Four cable sockets must stay on the machine when its sheet-metal hood slides off, so they need a carrier of their own behind an opening in the hood's side. Lengths run from the end face of an iron casting, heights from 85 mm above the floor. The casting has M6 threads at heights 20, 115 and 210 mm, 32 mm inward from the carrier's outer face. The hood's opening ends at length 305 mm and spans heights 20 to 210 mm; the hood hangs 2 mm outside the carrier, with M6 screws at length 328 mm, heights 55 and 175 mm. One socket has an M40 thread, three have M25, and two M6 earth studs are needed. Coolant splashes the hood, and plugs are pushed and pulled by hand. Twenty sets a year.

One bend makes the whole carrier: a 45 mm foot screws to the casting, and a face 340 mm long and 230 mm high stands behind the opening. It laps the opening by 20 mm above and below and by 35 mm at the far end, which leaves room for a foam strip and, outside it, two threaded standoffs that the hood is drawn onto.

The sheet is 3 mm DC01, bent at an inside radius of 3 mm. Laser cutting makes every hole in the flat: 40.5 mm for the large socket, 25.5 mm for the three small ones, all within the opening. The holes for the pressed-in standoffs and earth studs, 8.75 and 6 mm, are reamed afterwards, because their grip depends on the size.

Zinc plating protects the sheet and still conducts, so the earth studs and hood screws bond through it.

The part in build123d (millimetres):

```python
"""Socket panel. Its origin is on the floor, under the heel of its bend."""

from build123d import *

CLEAR = {4: 4.5, 5: 5.5, 6: 6.6, 8: 9, 10: 11, 12: 13.5, 16: 17.5, 24: 26, 30: 33}  # ISO 273
UP = (0, 0, 1)
FRONT = (0, -1, 0)
HOLE_PLAY = 0.5  # on the diameter, where a piece only passes through
BASE_RIGHT = 1100
BASE_Y = 1000
CASE_T = 45
COVER_X = BASE_RIGHT + CASE_T
COVER_T = 2
TONGUE_L = 35
PANEL_X = COVER_X + TONGUE_L
PANEL_L = 340
PANEL_Z = (85, 315)
PANEL_T = 3
PANEL_FOOT = 45
PANEL_SCREWS, PANEL_NUTS = [(964, z) for z in (105, 200, 295)], [(1508, z) for z in (140, 260)]  # y, z and x, z
POWER_SOCKET, SIGNAL_SOCKETS = (1315, 190), [(1440, 265), (1255, 130), (1280, 265)]  # x, z
POWER_THREAD = 40
SIGNAL_THREAD = 25
EARTH_STUDS = [(1430, 190), (1430, 140)]
EARTH_STUD = (6, 16)
CLINCH_D = 8.75
PANEL_GAP = 2
PANEL_Y = BASE_Y - COVER_T - PANEL_GAP
PANEL_HOLES = [([POWER_SOCKET], POWER_THREAD + HOLE_PLAY), (SIGNAL_SOCKETS, SIGNAL_THREAD + HOLE_PLAY)]
PANEL_SEATS = [(PANEL_NUTS, CLINCH_D), (EARTH_STUDS, EARTH_STUD[0])]


def facing(point, way):
    """A place whose z points along way; its x is level."""
    across = (1, 0, 0) if way[0] == way[1] == 0 else (-way[1], way[0], 0)
    return Plane(point, across, way).location


def leftward(x, y=0, z=0):
    return facing((x, y, z), (-1, 0, 0))


def backward(x, y, z):
    return facing((x, y, z), (0, 1, 0))


def section(points, plane=Plane.XZ):
    """A closed outline; a third number rounds that corner."""
    with BuildSketch(plane) as sketch:
        with BuildLine():
            Polyline(*[p[:2] for p in points], close=True)
        make_face()
        for u, v, r in [p for p in points if len(p) == 3]:
            fillet(sketch.vertices().sort_by_distance((u, v, 0))[0], r)
    return sketch.sketch


def stepped(z0, *steps, edge=0):
    """The half section of a shaft that starts at z0: (diameter, up to z) in turn, both ends chamfered by edge."""
    points = []
    for d, z1 in steps:
        points += [(d / 2, z0), (d / 2, z1)]
        z0 = z1
    (ra, za), (rb, zb) = points[0], points[-1]
    if edge:
        points = [(ra - edge, za), (ra, za + edge), *points[1:-1], (rb, zb - edge), (rb - edge, zb)]
    return section([(0, za), *points, (0, zb)])


def drill(places, *steps):
    """A stepped hole down from each place: (diameter, depth) from the mouth inward."""
    cutter = Solid.revolve(stepped(0, *((d, -depth) for d, depth in steps)).face(), 360, Axis.Z)
    with Locations(*places):
        add(cutter, mode=Mode.SUBTRACT)


def angle_section(leg_u, leg_v, t, plane):
    """Sheet bent square at an inside radius of one thickness, its heel at the origin."""
    return section([(0, 0, 2 * t), (leg_u, 0), (leg_u, t), (t, t, t), (t, leg_v), (0, leg_v)], plane)


def through(points):
    return [backward(x - PANEL_X, 0, z) for x, z in points]

with BuildPart() as panel:
    extrude(angle_section(PANEL_FOOT, PANEL_L, PANEL_T, Plane((0, 0, PANEL_Z[0]), FRONT, UP)), amount=PANEL_Z[1] - PANEL_Z[0])
    drill([leftward(0, y - PANEL_Y, z) for y, z in PANEL_SCREWS], (CLEAR[6], PANEL_T))
    for points, d in PANEL_HOLES + PANEL_SEATS:
        drill(through(points), (d, PANEL_T))

result = panel.part
```
